The shaft of a magnetically levitated pump turns at 48,000 rpm, floating. Distances in mm from the rotor's seat; 1,000 a year.

Above the seat:
- Aluminium rotor, bore 16.00 up to 18, held by six M4 screws on a 30 circle. Speed opens the bore in its web; from 10 up the bore runs in a thin boss, 20 across, which keeps its grip. The rotor must stay centred to 120 °C. A recess in its underside, 30 across, joins the screw holes, which must be vented downward.

Below the seat:
- Catch bearing, bore 25, from 13 to 20. Fixed screw heads reach up to 7.
- Magnetic sleeves and a two-pole motor magnet, bore 18, bonded on from 25 to 105, then a lock collar, bore 17.95, pressed on down to 109.
- Catch bearing pair, bore 15, from 112 to 122. It also stops the shaft when the rotor drops.
- Stop sleeve and thrust disc, bore 10, down to 140.4, clamped by an M6 screw.

Without power the shaft drops onto the catch bearings at full speed, at least four times. It must float 0.15 clear of them in all directions.

Landings at full speed ask for hard seats, and the motor magnet gains from iron inside it. Stainless 420 gives both: it is magnetic and can be hardened. The shaft is turned, hardened and ground between centres, one in each end.

Below the head every step falls towards the tail, so the rings there slide on from below: 24.7 mm at the upper catch bearing, 17.98 for the sleeves with room for adhesive and for a 0.03 press in the lock collar, 14.7 at the lower pair and 10.01 for a light press in the disc. The 24.7 and 14.7 mm seats leave 0.15 mm all round. The step above the lower pair stands 0.15 mm over it and lands first when the rotor drops.

The head is 38 mm across and 6 thick, threaded for the six M4 screws, and stays 1 mm above the fixed screw heads. Its spigot is 16.04 mm, 0.04 tight in the rotor. Two 2 mm holes on a 29 mm circle open into the rotor's recess and vent the screws.

The model, in build123d:

```python
"""Shaft. It floats LANDING clear of the catch bearings, sideways and endways.

The model stands on its tail's end, z = 0, with the rotor's seat at z = 139.9.
The heights named below count from the pump's floor, where the seat is at 166 (WEB_Z).
"""

from collections import namedtuple
from itertools import accumulate
from math import cos, radians, sin, tan
from build123d import *

Bolts = namedtuple("Bolts", "m r n start")
ROTOR_BOLTS, HEAD_VENTS = Bolts(4, 15, 6, 30), Bolts(2, 14.5, 2, 0)
TAP_DRILL = {3: 2.5, 4: 3.3, 5: 4.2, 6: 5, 8: 6.8}
TAPPED = {3: 6, 4: 10, 5: 13, 6: 13.5}  # depth of blind threads
COLUMN_Z = 54
LANDING = 0.15
Core = namedtuple("Core", "poles start width length build leads hole")
BEARING = Core(8, 0, 6, 12, 2.8, ("X1", "Y1", "COM", "X2", "Y2"), 0.6)
SENSOR = Core(4, 67.5, 5, 3, 1.5, ("OSCA", "X", "Y", "OSCB"), 0.6)
MOTOR = Core(6, 0, 6, 14, 4.7, ("U", "V", "W"), 1.2)
BOND = 0.02
SHORT_RING, LONG_RING, HOUSING_SPIGOT, END_PLAY, OVERHANG = 7, 10, 6, 2, 1  # END_PLAY, under the lowest core, takes up the stack's tolerance
LOW_BEARING_Z, _, LOW_SENSOR_Z, _, MOTOR_Z, _, TOP_SENSOR_Z, _, TOP_BEARING_Z, CORES_TOP = accumulate([
    COLUMN_Z + HOUSING_SPIGOT + END_PLAY, BEARING.length, SHORT_RING, SENSOR.length, LONG_RING, MOTOR.length,
    LONG_RING, SENSOR.length, SHORT_RING, BEARING.length])
TOP_RACE = (25, 37, 7)
LOW_RACE = (15, 24, 5)
SHAFT_D = 18
TAIL_D = 10
SPIGOT_D = 16
HEAD_D = 38
CENTRE = 2.2
TAIL_CENTRE = 7
HUB_SHRINK = 0.04  # ground to suit the bore, which at 120 C passes a spigot from dry ice
BOSS_TOP = 184
DISC_PRESS = 0.01
HEAD_Z = 160
WEB_Z = 166
SHAFT_TOP = BOSS_TOP - 1
HOUSING_Z = 44
CUP_H = 13
DISC_T = 5
AXIAL_GAP = 0.4
DISC_Z = HOUSING_Z - CUP_H - AXIAL_GAP - DISC_T
SHAFT_Z, STOP_Z, SHOULDER_Z = DISC_Z + 0.5, HOUSING_Z + 2 * LOW_RACE[2] + LANDING, CORES_TOP + OVERHANG
SHAFT_SEATS = TAIL_D + DISC_PRESS, LOW_RACE[0] - 2 * LANDING, SHAFT_D - BOND, TOP_RACE[0] - 2 * LANDING, SPIGOT_D + HUB_SHRINK
TARGET_M = 6
TAIL_THREAD = 11.5
HUB_TOP = HOUSING_Z - LANDING


def polar(r, angle, z=0):
    return r * cos(radians(angle)), r * sin(radians(angle)), z


def circle_of(bolts, z=0):
    return [polar(bolts.r, bolts.start + 360 / bolts.n * i, z) for i in range(bolts.n)]


def turned(*corners, datum=0):
    """A solid of revolution. A corner is (diameter, height), or (diameter, height, chamfer or fillet, size)."""
    with BuildPart() as p:
        with BuildSketch(Plane.XZ) as s:
            Polygon(*[(d / 2, z - datum) for d, z, *_ in corners], align=None)
            for d, z, ease, size in (c for c in corners if len(c) == 4):
                ease(s.vertices().sort_by_distance((d / 2, z - datum, 0))[0], size)
        revolve(axis=Axis.Z)
    return p.part


def tapped(m, depth=None):
    """A blind thread with the tap drill's hole under it."""
    depth, core = depth or TAPPED[m], TAP_DRILL[m]
    floor = depth + m / 2
    return turned((0, 0), (0, -floor - core / 2 * tan(radians(20))), (core, -floor), (core, -depth), (m, -depth), (m, 0))


stock = 0

tail, low, seat, high, spigot = (d + 2 * stock for d in SHAFT_SEATS)
hub, stop, shoulder, web, cone = HUB_TOP - stock, STOP_Z - stock, SHOULDER_Z - stock, WEB_Z + stock, 2 * tan(radians(30))
thread = tapped(TARGET_M, TAIL_THREAD)
with BuildPart() as p:
    add(turned((0, SHAFT_Z + TAIL_CENTRE / cone), (TAIL_CENTRE, SHAFT_Z), (tail, SHAFT_Z, chamfer, 0.4 + stock),
               (tail, hub), (low, hub), (low, stop), (seat, stop, chamfer, 0.3 + 2 * stock), (seat, shoulder), (high, shoulder),
               (high, HEAD_Z), (HEAD_D, HEAD_Z), (HEAD_D, web, chamfer, 0.3 + stock), (spigot, web),
               (spigot, SHAFT_TOP, chamfer, 0.8 + stock), (CENTRE * cone, SHAFT_TOP), (0, SHAFT_TOP - CENTRE), datum=SHAFT_Z))
    add(thread, rotation=(180, 0, 0), mode=Mode.SUBTRACT)
    for bolts in ROTOR_BOLTS, HEAD_VENTS:
        with Locations(circle_of(bolts)):
            Hole(bolts.m / 2)

result = p.part
```
